The engine of a forestry carrier stands on a steel bed above the deck. Two posts carry the bed's rear edge.

Positions are from the machine's centreline (y) and the post's own centre along the machine (x):
- Post centres at y = 170 mm, left and right.
- Deck top to bed underside: 169 mm. The deck is 6 mm thick and ends at y = 200; the bed is 8 mm thick and on the right ends at y = 190.
- A hose hatch in the deck ends at x = -45, behind the post.
- Ahead of each post a bracket stands on the deck, at y = 145 to 165. It begins at x = 43 and leans away to x = 70 at the bed.
- Under the bed, engine-mount nuts 16 mm across flats sit at x = 15, y = 125, and need a spanner.
- On the right, an earth screw M8 stands 5.5 mm out of the bed's underside, on the post's centre.

Each post takes 1.5 kN down and 1 kN sideways at the top, with engine vibration. 24 a year, outdoors.

Strength doesn't decide this post; the space round it does. I take S355 box tube 60 x 40 x 3 with its narrow side across the machine. Its inner face is then at y = 150, which leaves about 16 mm beside the mount nut for a spanner. The outer face is at 190, with 10 mm of deck left for the weld. On the right the bed ends flush with that face and leaves no ledge for a fillet, so the welder grinds a 2 mm bevel on the tube's top edge there and fills it. Along the machine its 60 mm ends 15 mm short of the hatch and 13 mm short of the bracket.

A sideways kilonewton at the top makes 169 N m at the foot. In the weak direction the section modulus is about 6,700 mm³, so the stress is 25 MPa, low enough for welds that vibrate.

The hollow section also gives the earth screw's end its room, so the right and left posts are the same piece. It is sawn square at 169 mm, welded to deck and bed, and painted.

The part in CadQuery (millimetres):

```python
"""Bed post. It stands on z = 0, the deck's top; x is ahead, and y = 0 is the post's own centre, not the machine's."""

import cadquery as cq

DECK_T = 6
HULL_TOP = 440
DECK_Z = HULL_TOP + DECK_T
BED_Z = 615

w, h, wall = 60, 40, 3
r = 2 * wall
length = BED_Z - DECK_Z

bore = (
    cq.Workplane("XY")
    .rect(w - 2 * wall, h - 2 * wall)
    .extrude(length)
    .edges("|Z")
    .fillet(r - wall)
)

result = (
    cq.Workplane("XY")
    .rect(w, h)
    .extrude(length)
    .edges("|Z")
    .fillet(r)
    .cut(bore)
)
```
